- When the hinged lid of a floor scrubber comes down, two of these centre its front end and carry it. 400 a year.
- Below: the body's seat, a 6 mm polyethylene wall with a 12 mm hole. The space behind is closed, so nothing can be fastened from inside.
- Above: a 16.5 mm hole in the lid's flat underside, which must rest 3 mm above the seat.
- The lid's hinge is 838 mm to the rear and 73 mm above that underside, so the hole arrives on a slight arc.
- Load: a share of the 9 kg lid, plus knocks when it is dropped shut.
- Splashes and detergent, 5 to 40 °C.

With no access from behind, the cone has to be welded on from outside. That means the same plastic as the body, so I turn it from HDPE rod; a mould isn't worth it for 400 small pieces.

A 12 mm stem, 8 mm long, goes through the wall and sets the position. A 28 mm flange covers the hole and takes the weld. It is 3 mm thick and so sets the lid's gap by itself.

Above the flange stands a 16 mm cylinder, only 2 mm high, with 0.25 mm of room all round in the lid's hole. On its arc the hole moves sideways by 73/838 of its height, or 0.17 mm over those 2 mm, so it doesn't jam. From there a 9 mm cone tapers to 8 mm across. Its tip catches a hole that arrives up to 4 mm off centre.

The model, in CadQuery:

```python
"""Locating cone."""

import cadquery as cq

CONE_STEM, CONE_D = 12, 16
LID_GAP = 3
CONE = [
    (0, -8),
    (CONE_STEM / 2 - 0.5, -8),
    (CONE_STEM / 2, -7.5),
    (CONE_STEM / 2, 0),
    (14, 0),
    (14, LID_GAP),
    (CONE_D / 2, LID_GAP),
    (CONE_D / 2, LID_GAP + 2),
    (4, LID_GAP + 11),
    (0, LID_GAP + 11),
]

result = cq.Workplane("XZ").polyline(CONE).close().revolve(360, (0, 0), (0, 1))
```
